A crawler's cable pulls on a swivel that hinges between two ears at the tail, and this part is the hinge on one side; 300 a year. From the swivel arm's outer face, the arm has a 12 mm bore 6 mm deep, followed by an M8 thread to 14 mm. The ear begins 1 mm outside that face and is 8 mm thick, with a bronze bush of 12 mm nominal bore whose flange fills the gap. Hauling out a dead crawler loads the hinge with 1100 N across its axis, at the ear's middle, while the swivel may stand anywhere from 0 to 90 degrees. It works in sewage and grit, and must go in and out from outside the ear.

Bending is the thing to keep out of the thread. The pin therefore has a plain 11.96 mm shank, 15.2 long, whose last 6 mm sit in the arm's bore; the M8 thread beyond only keeps it there. With 1100 N at 5 mm from the arm, the shank sees 5.5 N m, which is 33 MPa on 168 mm³.

It is turned from stainless 316, which suits sewage and runs well in bronze. The shank is 0.2 mm longer than seat, flange and ear together, so when it bottoms in the arm the 17 mm head doesn't pinch the ear. The head is only 2 mm high, and a 4 mm hexagon socket, 3 deep, turns it from outside. A relief 6.4 mm across and 1.6 wide lets the thread finish clear of the shoulder. As the swivel swings, the bush drags on the pin with up to 1 N m (1100 N x 0.15 x 6 mm), and one way of swinging unscrews it. The shape doesn't prevent that, so the thread goes in degreased and with medium threadlocker, which on an M8 holds several times that torque and still lets a hand key take the pin out. The threadlocker stays off the shank, which has to turn in the bush.

CAD program (FreeCAD, mm):

```python
"""Tail pin. z points outward from the underside of the head; the arm's outer face is at z = -9.2. The thread goes in with medium threadlocker."""

import math

import FreeCAD as App
import Part
from FreeCAD import Vector

PLAY = 0.1  # half of the head's end play
YOKE_EAR = 8
SWIVEL_ARM_T = 14
TAIL_PIN_D = 12
TAIL_PIN_SEAT = 6
TAIL_PIN_HEAD = 17
PIN_PLAY = 0.04
PIN_HEAD = (13, 2)
BUSH_FLANGE = 1


def hexagon(flats, z):
    r = flats / 2 / math.cos(math.pi / 6)
    points = [Vector(r * math.cos(i * math.pi / 3), r * math.sin(i * math.pi / 3), z) for i in range(6)]
    return Part.Face(Part.makePolygon(points + points[:1]))


def turned(profile):
    """Revolves (radius, z) points about z."""
    points = [Vector(r, 0, z) for r, z in profile]
    face = Part.Face(Part.makePolygon(points + points[:1]))
    return face.revolve(Vector(0, 0, 0), Vector(0, 0, 1), 360)


TAIL_PIN_L = TAIL_PIN_SEAT + BUSH_FLANGE + YOKE_EAR + 2 * PLAY
PIN_KEY, PIN_KEY_DEPTH = 4, 3
RELIEF = {5: (3.8, 1.3), 8: (6.4, 1.6)}  # diameter and width behind a thread


def pin_crown(r, head):
    return [(r, 0), (head / 2, 0), (head / 2, PIN_HEAD[1] - 0.6), (head / 2 - 0.6, PIN_HEAD[1])]


def shoulder_pin_profile(d, head, shank, thread, length):
    r, end, floor = d / 2, -shank - length, PIN_HEAD[1] - PIN_KEY_DEPTH - 1
    neck, width = RELIEF[thread]
    return [(0, end), (thread / 2 - 0.6, end), (thread / 2, end + 0.6), (thread / 2, -shank - width), (neck / 2, -shank - width), (neck / 2, -shank), (r - 0.3, -shank), (r, 0.3 - shank),
            *pin_crown(r, head), (PIN_KEY / 2, PIN_HEAD[1]), (PIN_KEY / 2, floor), (0, floor)]


TAIL_PIN_PROFILE = shoulder_pin_profile(TAIL_PIN_D - PIN_PLAY, TAIL_PIN_HEAD, TAIL_PIN_L, 8, SWIVEL_ARM_T - TAIL_PIN_SEAT)

pin = turned(TAIL_PIN_PROFILE)
key = hexagon(PIN_KEY, PIN_HEAD[1] - PIN_KEY_DEPTH).extrude(Vector(0, 0, PIN_KEY_DEPTH))

result = pin.cut(key).removeSplitter()
Part.show(result)
```
